Design the screw that drives a small carriage: right-handed, 1 mm lead, on 0.8 mm balls whose centres lie on an 8 mm circle. We have no thread grinder.

Positions along the axis from the bearing housing's front face, motor toward −x:

- Coupling: plain 4 mm h7, 8 mm long, ending at −26.5.
- Lock nut: M5 x 0.5, −18 to −13, tightened to 0.9 N m; then a 5 mm bore spacer.
- Bearing pair: 5 mm bore, −8.6 to −0.6, located at −0.6.
- Dust ring: 8.2 mm bore, 0.3 to 3.
- Ball nut: works between 24 and 79, and is wound on over the tail. Its deflectors are bored 7.9 mm.
- Tail bearing: 4 mm bore, inner ring 5.6 mm outside, 101.5 to 105.5, kept by a DIN 6799 clip, size 3.2.

Thrust reaches 905 N, torque 0.16 N m, speed 11,400 rpm. It runs in grease. 12,000 a year.

Without a thread grinder, a quench after grooving would leave a bend that nobody can grind out. I start from induction hardened shaft bar, cut the groove hard and lap it. The ends are turned down into the soft core, and journals and stub are ground.

The crest is 7.7 mm, 0.1 clear of the deflectors. The groove is 0.26 mm deep below it and leaves a 0.25 mm land. It runs out through the tail so that the nut can be wound on, and stops at x = 4 to leave a plain collar inside the dust ring.

A shoulder at −0.6 locates the bearings. The thread ends in a 4.3 mm relief, the thinnest section there. Thrust and about 1,000 N of clamp together give at most 1,905 / 14.5 = 131 MPa. A 1 mm bevel at the tail lets the shoulder meet the inner ring only.

The shaft must be held while the lock nut is tightened, so the tail has a 0.8 mm screwdriver slot. The 3.2 mm clip groove then sees about 140 MPa in torsion.

CAD program (CadQuery, mm):

```python
"""Screw shaft."""

import math
import cadquery as cq

LEAD_IN = 0.3
ARCH, CONTACT, BALL_PLAY = 0.54, 45, 0.003  # flank radius over ball diameter, contact angle, play at a flank that graded balls take up
SCREW_PCD, SCREW_OD, LEAD, SCREW_BALL_D = 8, 7.7, 1, 0.8
THREAD_FROM = 4  # a plain collar lies before it
SHOULDER_X, TAIL_SHOULDER_X, TAIL_BEVEL = -0.6, 101.5, 1
JOURNAL_D, JOURNAL_FROM, TAIL_JOURNAL_D = 5, -12, 4
NUT_THREAD_FROM = -18.5
NUT_RELIEF_D = 4.3
NUT_RELIEF_W = 1
STUB_D, STUB_END = 4, -26.5  # h7, for a clamp coupling
CLIP_GROOVE_D = 3.2
CLIP_GROOVE_W = 0.65
TAIL_END = 108
TAIL_SLOT_W, TAIL_SLOT_DEPTH = 0.8, 1.2  # an ISO 2380 blade 0.8 x 4 holds the shaft by its tail while the lock nut is tightened
BEARING_W = 4


def turned(outline):
    """A solid of revolution about x, from points (x, diameter)."""
    return cq.Workplane("XY").polyline([(x, d / 2) for x, d in outline]).close().revolve(360, (0, 0, 0), (1, 0, 0))


def arch(ball_d):
    """Flank radius of a gothic arch, and how far a flank's centre lies from the ball's, across and back."""
    radius = ARCH * ball_d
    off = radius - ball_d / 2 - BALL_PLAY
    return radius, off * math.sin(math.radians(CONTACT)), off * math.cos(math.radians(CONTACT))


def gothic(plane, ball_d):
    """The section of a ball groove round a ball at the plane's origin; its point lies toward +x."""
    radius, across, back = arch(ball_d)
    point, open_to = math.sqrt(radius**2 - across**2) - back, radius - across
    mid_x = radius * math.cos(math.radians(CONTACT)) - back
    mid_y = radius * math.sin(math.radians(CONTACT)) - across
    return (
        cq.Workplane(plane)
        .moveTo(-back, open_to)
        .threePointArc((mid_x, mid_y), (point, 0))
        .threePointArc((mid_x, -mid_y), (-back, -open_to))
        .close()
    )


def groove_turn(way):
    """One turn of the ball groove about x, starting on top at x = 0: the nut's (way 1) or the screw's (way -1)."""
    path = cq.Wire.makeHelix(LEAD, LEAD, SCREW_PCD / 2)
    section = gothic(cq.Plane(origin=(SCREW_PCD / 2, 0, 0), xDir=(way, 0, 0), normal=(0, 1, 0)), SCREW_BALL_D)
    turn = section.sweep(path, isFrenet=True)
    return turn.val().moved(cq.Location(cq.Plane(origin=(0, 0, 0), xDir=(0, 0, 1), normal=(1, 0, 0))))


def shaft_outline():
    """The turned shaft from its motor end to its tail: (x, diameter)."""
    c, clip = LEAD_IN, TAIL_SHOULDER_X + BEARING_W
    return [(STUB_END, STUB_D - 2 * c), (STUB_END + c, STUB_D), (NUT_THREAD_FROM, STUB_D), (NUT_THREAD_FROM + (JOURNAL_D - STUB_D) / 2, JOURNAL_D),
            (JOURNAL_FROM - NUT_RELIEF_W, JOURNAL_D), (JOURNAL_FROM - NUT_RELIEF_W, NUT_RELIEF_D), (JOURNAL_FROM, NUT_RELIEF_D), (JOURNAL_FROM + (JOURNAL_D - NUT_RELIEF_D) / 2, JOURNAL_D),
            (SHOULDER_X, JOURNAL_D), (SHOULDER_X, SCREW_OD), (TAIL_SHOULDER_X - TAIL_BEVEL, SCREW_OD), (TAIL_SHOULDER_X, SCREW_OD - 2 * TAIL_BEVEL), (TAIL_SHOULDER_X, TAIL_JOURNAL_D),
            (clip, TAIL_JOURNAL_D), (clip, CLIP_GROOVE_D), (clip + CLIP_GROOVE_W, CLIP_GROOVE_D), (clip + CLIP_GROOVE_W, TAIL_JOURNAL_D), (TAIL_END - c, TAIL_JOURNAL_D), (TAIL_END, TAIL_JOURNAL_D - 2 * c)]


shaft = turned([(STUB_END, 0), *shaft_outline(), (TAIL_END, 0)]).rotate((0, 0, 0), (1, 0, 0), 45)
shaft = shaft.cut(cq.Workplane("XY").box(2 * TAIL_SLOT_DEPTH, TAIL_SLOT_W, SCREW_OD).translate((TAIL_END, 0, 0)))

turn = groove_turn(-1)
groove = cq.Workplane("XY").newObject(
    [turn.moved(cq.Location((x, 0, 0))) for x in range(THREAD_FROM, math.ceil(TAIL_SHOULDER_X) + 1, LEAD)]
)

result = shaft.cut(groove)
```
